- Stacked, this sheet forms the two toothed cores of a hybrid stepper's rotor, one on each side of a ring magnet.
- Each core is 14.5 mm long: 28 of these sheets and one end sheet, locked to each other without loose parts.
- 50 teeth, facing a stator bore of 26 mm with 0.06 mm of air a side.
- Shaft seat 10.5 mm across, on a thin hollow shaft that bears only a light press.
- Two 2 mm dowels run through both cores, 8.5 mm to each side of the axis. They must set the second core's teeth 3.6° from the first's.
- Both cores are to come from one tool.
- Torque 0.5 N m in all.
- 56 a motor, 336,000 a year.

One sheet has to make two cores whose teeth differ by half a pitch. I set the tooth gaps a quarter pitch, 1.8°, off the line through the dowel holes. Turn a core over on its dowels and the offset changes sides, so the teeth stand 3.6° on.

At 336,000 a year a progressive die is the obvious tool, in 0.5 mm electrical steel. It half-shears four pegs, 1.5 mm across and 0.25 high, that press into the next sheet's pits by 0.02. They sit at 45° to the dowel holes, on the same 8.5 mm radius.

The outside is 25.88 mm. Gaps 1 mm wide and 0.8 deep leave teeth about 0.63 wide. The bore of 10.49 gives a nominal 0.01 of interference, which the shaft can stand. The die alone can't hold that: its scatter and the sheets' stagger in the stack are about as large as the interference. So 10.49 and 25.88 are finished sizes, and the die leaves about 0.08 in the bore and 0.1 on the outside, both measured across. Play on the dowels can set the two cores 0.05 out of line, and the hone must still clean up both. The bore of the pinned cores is honed as one, to ±0.004, and the teeth are ground true to the shaft's journals once the cores are pressed on. The dowel holes are 2.05 mm, since play there turns directly into tooth error.

The part in build123d (millimetres):

```python
"""Rotor lamination."""

import math
from build123d import *

CORE_SEAT_D = 10.5
SHEET = 0.5
STATOR_BORE = 26
AIR_GAP = 0.06  # kept by the tolerances of the caps, the stack and the rotor
ROTOR_D = STATOR_BORE - 2 * AIR_GAP
ROTOR_BORE = CORE_SEAT_D - 0.01  # light press fit, which the thin shaft bears when hot; it is bonded as well
ROTOR_TEETH = 50
TOOTH_PITCH = 360 / ROTOR_TEETH
TOOTH_GAP = 1
ROTOR_TOOTH_DEPTH = 0.8
PEG_D = 1.5  # half-sheared interlocks
PEG_GRIP = 0.02  # interference of a peg in its pit
PEG_HEIGHT = 0.25
ROTOR_PEG_CIRCLE = 8.5
CORE_PIN = (2, 30)  # two dowels through both cores and the magnet
JIG_HOLE = CORE_PIN[0] + 0.05
ON_BASE = (Align.CENTER, Align.CENTER, Align.MIN)
ROTOR_GAP_ANGLES = [(k + 0.25) * TOOTH_PITCH for k in range(ROTOR_TEETH)]  # a quarter pitch off the jig holes: a core turned over stands half a pitch on


def polar(radius, angle):
    return radius * math.cos(math.radians(angle)), radius * math.sin(math.radians(angle))


ROTOR_PEGS = [polar(ROTOR_PEG_CIRCLE, 45 + 90 * k) for k in range(4)]
JIG_HOLES = [(ROTOR_PEG_CIRCLE, 0), (-ROTOR_PEG_CIRCLE, 0)]


def rotor_outline():
    with BuildSketch() as sheet:
        Circle(ROTOR_D / 2)
        Circle(ROTOR_BORE / 2, mode=Mode.SUBTRACT)
        with PolarLocations(ROTOR_D / 2, ROTOR_TEETH, ROTOR_GAP_ANGLES[0]):
            Rectangle(2 * ROTOR_TOOTH_DEPTH, TOOTH_GAP, mode=Mode.SUBTRACT)
        with Locations(*JIG_HOLES):
            Circle(JIG_HOLE / 2, mode=Mode.SUBTRACT)
    return sheet.sketch


sheet_outline = rotor_outline()
pegs = ROTOR_PEGS
last = False

with BuildPart() as sheet:
    extrude(sheet_outline, SHEET)
    with Locations(*pegs):
        Cylinder((PEG_D - PEG_GRIP) / 2, SHEET if last else PEG_HEIGHT, align=ON_BASE, mode=Mode.SUBTRACT)
        if not last:
            with Locations((0, 0, SHEET)):
                Cylinder(PEG_D / 2, PEG_HEIGHT, align=ON_BASE)

result = sheet.part
```
